- Rear half of a toy robot's right shoulder pod, which links the driven hub to the upper arm.
- Datum: the shoulder axis at the robot's middle; x outward, y back, z up (mm).
- Front half: meets at y 0. Outline there, x from-to at z: 62-70 at -38; 57.5-77.5 at -27; 57.5-97.5 at 6; 57.5-101 at 20; 58.5-96.5 at 30; 70-82 at 40.5. Screw bosses, 5.5 across, at x 67, z -22 (ends at y 0) and x 78, z 26 (ends at y -3).
- Its raised trim cap (x 68 to 96, above z 9; 2.4 high, painted grey) should seem to run on behind.
- Torso ends at x 57.1.
- Hub: 14.6 across where it enters the pod, with a 12 square neck at x 61.55 to 63.85, whose corners the round cuts off, leaving flats 8.1 wide. Torque 0.27 N m from the drive; 0.78 when a child pushes the arm against its end stop, which is on the hub, with 5 N at 155 mm.
- Upper arm: 26 across, rising 26° inward from x 103, z -32. Its neck, 44 to 46.05 up, is 18 over corners, one corner 56° from outward towards the back; a 21 flange follows.
- Six wires pass from hub to arm.
- 100,000 a year.

Hub and arm both end in square necks, so the pod can be two shells that close round them; the screws only hold the shells shut. This half has a rib for each neck, with a notch that fits half the square. At the hub the rib is 1.9 mm thick at the seam in a 2.3 mm groove. Against the end stop the neck bears on the ends of its 8.1 mm flats. Taken on the last 2 mm of two opposite flats, that is 0.78 / 0.0061 = 128 N, or 128 / (2 x 1.9) = 34 MPa, under the 40 MPa or so at which ABS yields. The arm's rib is 1.75 mm thick at the seam in a 2.05 mm groove, and its notch is turned by 56° to set the elbow's direction.

Round openings let in the hub and the 26 mm arm. The middle stays open for the wires.

The shell is ABS with a 1.8 mm wall, drafted from the seam so the mould opens straight back. Two hollow posts take the screws from behind, out of sight, and locate on the front half's bosses. The trim cap's rear is moulded as a 2.4 mm relief, which saves a separate piece. It is as high as the cap; at 1.8 mm, the thickness of the wall, it would lie 0.6 mm lower and the cap would not seem to run on. Solid, it would make the wall 4.2 mm, which cools over five times as slowly as the rest and is likely to sink. So it is cored 2.4 mm deep from inside, which keeps the wall at 1.8 mm, and the upper post runs on to that wall. At the seam the relief closes against the cap's edge. Bare, it would show the shell's colour beside the grey cap, so it gets the cap's grey paint, masked along its step.

The part in CadQuery (millimetres):

```python
"""Right pod back.

The shoulder axis lies at Z = 275, Y is back. Drawn as for a left arm, with X outward, and mirrored at the end, so that outward is -X in the result.
"""

import math
import cadquery as cq

SHOULDER_Z = 275
ELBOW = (103, 0, 243)
ARM_LEAN = 26
ELBOW_ROLL = 56  # the way the elbow bends, about the upper arm
WALL = 1.8
DRAFT, SHELL_DRAFT, PIN_DRAFT = 1.0, 1.5, 0.7
PAST = 1.5  # bodies reach this far over the parting before they are trimmed
FAR = 400
POD = ((237, 62, 70, 6, 6, 2.2, 2.2), (240, 59.5, 72.5, 12, 12, 2.6, 2.2), (248, 57.5, 77.5, 19, 19, 3.6, 2.2), (262, 57.5, 87.5, 26, 26, 4, 2.2), (281, 57.5, 97.5, 29, 29, 4, 2.3),
       (295, 57.5, 101, 27, 27, 3.6, 2.4), (305, 58.5, 96.5, 22, 22, 3, 2.4), (312, 63, 89, 14.5, 14.5, 2.4, 2.2), (315.5, 70, 82, 6.5, 6.5, 2, 2))
SCREW = (2.6, 2.05, 2.9, 5.5, 5.5)
SEAT, SOCKET = 1.8, 1.0  # floor under a screw's head; how far the opposite boss enters
POD_SCREWS = ((67, 253, 0), (78, 301, -3))
HUB_D = 15
HUB_NECK = 12
HUB_GRIP_X = 62.7
POD_CAP = ((68, 322), (69.5, 297), (71, 288.5, 6), (82, 284, 9), (91.5, 291, 8), (96.5, 308, 8), (95, 322))
UPPER_R = 13
UPPER_L = 44
NECK_L = 2.05
NECK_DIAGONAL = 18
NECK_PLAY = 0.15  # on each side of the rib in a neck's groove; the rib's draft takes up half of it


def tan(degrees):
    return math.tan(math.radians(degrees))


def polar(r, degrees):
    return r * math.cos(math.radians(degrees)), r * math.sin(math.radians(degrees))


def outline(points, y, grow):
    """A closed wire at y through convex (x, z) points with rounded corners, grown outward."""
    flat = [cq.Vector(p[0], p[1]) for p in points]
    corners = []
    for k, p in enumerate(flat):
        a, b = (p - flat[k - 1]).normalized(), (flat[(k + 1) % len(flat)] - p).normalized()
        p = p + cq.Vector(a.y + b.y, -a.x - b.x) * (grow / (1 + a.dot(b)))
        if len(points[k]) == 2:
            corners.append([p])
            continue
        r, half_angle = points[k][2] + grow, math.acos(a.dot(b)) / 2
        reach = r * math.tan(half_angle)
        corners.append([p - a * reach, p + (b - a).normalized() * (r * (1 / math.cos(half_angle) - 1)), p + b * reach])
    corners, edges = [[cq.Vector(p.x, y, p.y) for p in corner] for corner in corners], []
    for corner, following in zip(corners, corners[1:] + corners[:1]):
        if len(corner) == 3:
            edges.append(cq.Edge.makeThreePointArc(*corner))
        edges.append(cq.Edge.makeLine(corner[-1], following[0]))
    return cq.Wire.assembleEdges(edges)


def drafted(x0, x1, z0, z1, start, end, draft):
    """A block along Y that has its nominal size at the parting and narrows by the draft angle (widens, if that is negative)."""
    size = lambda y: (x1 - x0 - 2 * tan(draft) * y, z1 - z0 - 2 * tan(draft) * y)
    return (
        cq.Workplane("XZ", origin=((x0 + x1) / 2, start, (z0 + z1) / 2))
        .rect(*size(start))
        .workplane(offset=start - end)
        .rect(*size(end))
        .loft(ruled=True)
    )


def turned(profile, at):
    """A solid of revolution along Y from (radius, y) points."""
    return cq.Workplane("XY", origin=at).polyline(profile).close().revolve(360, (0, 0, 0), (0, 1, 0))


def row_at(rows, z):
    """The row at any height, on curves that pass through the given rows and never overshoot them."""
    z = min(max(z, rows[0][0]), rows[-1][0])
    k = next(i for i in range(len(rows) - 1) if rows[i + 1][0] >= z)
    rate = lambda i, c: (rows[i + 1][c] - rows[i][c]) / (rows[i + 1][0] - rows[i][0]) if 0 <= i < len(rows) - 1 else None
    blend = lambda p, q: q if p is None else p if q is None else 2 * p * q / (p + q) if p * q > 0 else 0
    h = rows[k + 1][0] - rows[k][0]
    t = (z - rows[k][0]) / h
    return [
        (1 + 2 * t) * (1 - t) ** 2 * rows[k][c]
        + t * (1 - t) ** 2 * h * blend(rate(k - 1, c), rate(k, c))
        + t * t * (3 - 2 * t) * rows[k + 1][c]
        + t * t * (t - 1) * h * blend(rate(k, c), rate(k + 1, c))
        for c in range(1, len(rows[0]))
    ]


def row_inside(rows, z, inset):
    """The row of the surface that lies inset inside the skin (outside, if negative)."""
    row = row_at(rows, z)
    near = [(row_at(rows, z + inset * math.sin(k * math.pi / 24)), inset * math.cos(k * math.pi / 24)) for k in range(-12, 13)]
    pick = min if inset > 0 else max
    return [-pick(-r[0] - d for r, d in near), *(pick(r[c] - d for r, d in near) for c in (1, 2, 3)), *row[4:]]


def quarter(t, n):
    """A quarter section of fullness n (2 an ellipse, 5 nearly square) from the parting (1, 0) to the crown (0, 1)."""
    k = (8 * 2 ** (-1 / n) - 4) / 3
    ease = lambda s: (1 - s) ** 3 + 3 * s * (1 - s) ** 2 + 3 * s * s * (1 - s) * k
    return ease(t), ease(1 - t)


def across(row, t, past, draft):
    """The point of a section at t, from -1 at x0 over the crown to 1 at x1: x, and the height over the parting."""
    depth, half_width = row[3] + past, (row[1] - row[0]) / 2 + tan(draft) * past
    u, v = quarter(1 - abs(t), row[4 + (t > 0)])
    return (row[0] + row[1]) / 2 + math.copysign(u, t) * (half_width - tan(draft) * depth * v), depth * v - past


def section(row, z, lean, past, draft):
    def spot(t):
        x, y = across(row, t, past, draft)
        return cq.Vector(x, y, z + lean * y)

    ends = [(spot(-1 + 1e-4) - spot(-1)) * 2500, (spot(1) - spot(1 - 1e-4)) * 2500]
    arch = cq.Edge.makeSpline([spot(k / 4) for k in range(-4, 5)], tangents=ends, parameters=list(range(9)), scale=False)
    return cq.Wire.assembleEdges([arch, cq.Edge.makeLine(arch.endPoint(), arch.startPoint())])


def skin(rows, inset):
    """A smooth solid through the rows: the back half, with draft on its rim and flat ends."""
    low, high = rows[0][0] + inset, rows[-1][0] - inset
    fine = [low + (high - low) * k / 100 for k in range(101)]
    sizes, run = [row_inside(rows, z, inset) for z in fine], [0]
    for a, b in zip(sizes, sizes[1:]):
        run.append(run[-1] + math.hypot(fine[1] - low, max(abs(p - q) for p, q in zip(a[:4], b[:4]))))
    count, wires = min(max(round(run[-1] / 6), 3), 14), []
    for i in range(count + 1):
        k = min(range(101), key=lambda j: abs(run[j] - run[-1] * i / count))
        lean = tan(DRAFT) * (1 - 2 * (fine[k] - low) / (high - low))
        wires.append(section(sizes[k], fine[k], lean, PAST + abs(inset) / 4, SHELL_DRAFT))
    return cq.Workplane(obj=cq.Solid.makeLoft(wires))


def pod_form(inset):
    """The back half carries the rear of the cap as a relief, as high as the cap and painted like it; the inset cores it from inside, so that the wall stays even."""
    start, end, grow = -1 - inset / 4, 50, 0.8 - inset
    cap = cq.Solid.makeLoft([outline(POD_CAP, start, grow), outline(POD_CAP, end, grow - tan(2) * (end - start))], True)
    return skin(POD, inset).union(skin(POD, inset - 2.4).intersect(cq.Workplane(obj=cap)))


def on_arm(tool):
    """Places a tool on the left upper arm, with Z up from the elbow."""
    return tool.rotate((0, 0, 0), (0, 1, 0), -ARM_LEAN).translate(ELBOW)


def tube(x, z, y):
    """A hollow post that takes a screw's head."""
    r, top = SCREW[4] / 2 + 1.2, 55 - y
    return turned([(0, -SOCKET), (r, -SOCKET), (r + tan(PIN_DRAFT) * (top + SOCKET), top), (0, top)], (x, y, z))


def well(x, z, y):
    """The hole in a tube: a socket for the opposite boss, the screw's hole, and the well for head and driver."""
    profile = [(0, -2), (SCREW[3] / 2 + 0.3, -2), (SCREW[3] / 2 + 0.1, 0), (SCREW[2] / 2, 0), (SCREW[2] / 2, SEAT), (SCREW[4] / 2, SEAT), (SCREW[4] / 2 + 65 * tan(PIN_DRAFT), 65), (0, 65)]
    return turned(profile, (x, y, z))


half_space = cq.Workplane("XY").box(2 * FAR, FAR, 2 * FAR, centered=(True, False, True))

body = pod_form(0).cut(pod_form(WALL)).cut(half_space.translate((0, -FAR, 0)))

# Bosses and ribs, cut off inside the wall
outside = half_space.translate((0, 0.2, 0)).cut(pod_form(WALL / 2))
hub_rib = drafted(HUB_GRIP_X - 0.95, HUB_GRIP_X + 0.95, SHOULDER_Z - 11, SHOULDER_Z + 11, 0, 50, -PIN_DRAFT)
arm_rib = on_arm(drafted(-11.6, 20, UPPER_L + NECK_PLAY, UPPER_L + NECK_L - NECK_PLAY, 0, 50, -PIN_DRAFT))
for post in [hub_rib, arm_rib, *(tube(*screw) for screw in POD_SCREWS)]:  # the upper post runs on to the relief's wall
    body = body.union(post.cut(outside))

# Openings for the hub and the upper arm
hub = cq.Workplane(cq.Plane((50, 0, SHOULDER_Z), (0, -1, 0), (1, 0, 0))).circle((HUB_D - 0.2) / 2).extrude(HUB_GRIP_X - 1.4 - 50)
upper_arm = cq.Workplane(cq.Plane((0, 0, 0), (0, -1, 0), (0, 0, 1))).circle(UPPER_R + 0.2).extrude(UPPER_L)
body = body.cut(hub).cut(on_arm(upper_arm))

# An opening from the parting into the hub's rib
body = body.cut(
    drafted(HUB_GRIP_X - 2, HUB_GRIP_X + 2, SHOULDER_Z - HUB_NECK / 2 - 0.25, SHOULDER_Z + HUB_NECK / 2 + 0.25, -3, HUB_NECK / 2 + 0.05, 2)
)

# The notch in which a rib holds half of a square neck and keeps it from turning
neck_r = NECK_DIAGONAL / 2 + 0.15
left, top = polar(neck_r, ELBOW_ROLL + 90), polar(neck_r, ELBOW_ROLL)
right = neck_r * math.cos(math.radians(45)) / math.cos(math.radians(ELBOW_ROLL - 45))
seat = (
    cq.Workplane("XY", origin=(0, 0, UPPER_L - 1))
    .polyline([(left[0] - 0.3, -3), left, top, (right, 0), (right + 0.3, -3)])
    .close()
    .extrude(NECK_L + 2)
)
body = body.cut(on_arm(seat))

for screw in POD_SCREWS:
    body = body.cut(well(*screw))

result = body.mirror("YZ")
```
